A hydraulic rod lifts a saw frame through this bracket. Zero is the rod's axis across, the sleeve's flat rear face in depth, and the bracket's underside in height.

- Rod: 62 behind the sleeve. Its M20 end, 18 across at the tip, pushes up at height 13. A 42 mm collar, 10 high, sits on it and must be free to shift 2 mm any way, so that only the columns guide the frame. A keeper under the collar needs two M6 at ±33.
- Sleeve: welded to the front edge; its flat ends at +50.
- Two gussets, 12 thick, stand on top at -42 and +71 and reach 138 back.
- A switch flag is screwed to the right end, at +77, by two M6, 105 and 127 back.
- A cable plate is welded to the left edge, at -60, and to the rear edge.

The frame weighs 6.5 kN. If it jams, the cylinder pushes 17.6 kN. 300 a year.

The rod's end needs a pocket, and the metal above it must not punch through. I use 25 mm plate with a pocket 46 wide and 13 deep, which leaves the collar its 2 mm all round and 12 mm of steel over the tip.

At 17.6 kN the tip presses with 69 N/mm² and shears the 12 mm with 26. At the sleeve, 62 mm away, the 110 mm of plate that meet its flat bend with 95 N/mm² even without the gussets. S235 is enough and welds well.

The outline is a plain rectangle, 137 x 138, laser-cut so that its edges meet sleeve, cable plate and flag. Pocket and threads are made before welding, while the piece still lies flat in a vise. The flag's holes go into the end face at half thickness.

The model, in build123d:

```python
"""Lift bracket. Rests on the lift rod's end, which finds its own place, so that only the columns guide the frame.

Drawn in the whole saw's axes: the rod's axis is at x = -358, the sleeve's rear face at y = -90 and the underside at z = 1222; back is -y.
"""

from build123d import *

X, Y, Z = Vector(1, 0, 0), Vector(0, 1, 0), Vector(0, 0, 1)
CUT = Mode.SUBTRACT


def about(size, middle=0):
    """The two ends of a size that is centred on middle."""
    return middle - size / 2, middle + size / 2


def grid(xs, ys, zs):
    """Every point that the given values of x, y and z make."""
    xs, ys, zs = (v if isinstance(v, (list, tuple, range)) else [v] for v in (xs, ys, zs))
    return [Vector(x, y, z) for x in xs for y in ys for z in zs]


def moved(points, shift):
    return [Vector(p) + Vector(shift) for p in points]


def at(point, way=Z, across=None):
    """The place of a piece whose z points along way and whose x points across."""
    return Plane(point, across or (Y if abs(way.X) > 0.9 else X), way).location


COLUMN_X = (-386, 469)
LIFT_X = -358
LIFT_Y = -152
PLATE_T = 15
SLEEVE = 180
SLEEVE_X = about(SLEEVE, COLUMN_X[0])
LEFT_CHEEK_X = (SLEEVE_X[1], SLEEVE_X[1] + PLATE_T)
BRACKET_Y, BRACKET_Z = -228, (1222, 1247)
DEPTH_FLAG_T = 3
DEPTH_FLAG_HOLES = grid(LEFT_CHEEK_X[1] + DEPTH_FLAG_T, (BRACKET_Y + 11, BRACKET_Y + 33), sum(BRACKET_Z) / 2)
ROD_SEAT = Vector(LIFT_X, LIFT_Y, BRACKET_Z[0])
ROD_POCKET = (46, 13)
ROD_KEEPER_HOLES = grid(about(66), 0, 0)


def block(x, y, z, mode=Mode.ADD):
    with Locations((min(x), min(y), min(z))):
        Box(*(abs(b - a) for a, b in (x, y, z)), align=Align.MIN, mode=mode)


def rods(d, starts, way, length, mode=Mode.ADD):
    with Locations(*[at(p, way) for p in starts]):
        Cylinder(d / 2, length, align=(Align.CENTER, Align.CENTER, Align.MIN), mode=mode)


def holes(d, starts, way, depth):
    rods(d, starts, way, depth, CUT)


def hole(d, start, way, depth):
    rods(d, [start], way, depth, CUT)


with BuildPart() as p:
    block((-418, LEFT_CHEEK_X[1]), (BRACKET_Y, -SLEEVE / 2), BRACKET_Z)
    hole(ROD_POCKET[0], ROD_SEAT, Z, ROD_POCKET[1])
    holes(6, moved(ROD_KEEPER_HOLES, ROD_SEAT), Z, 14)
    holes(6, DEPTH_FLAG_HOLES, -X, DEPTH_FLAG_T + 14)

result = p.part
```
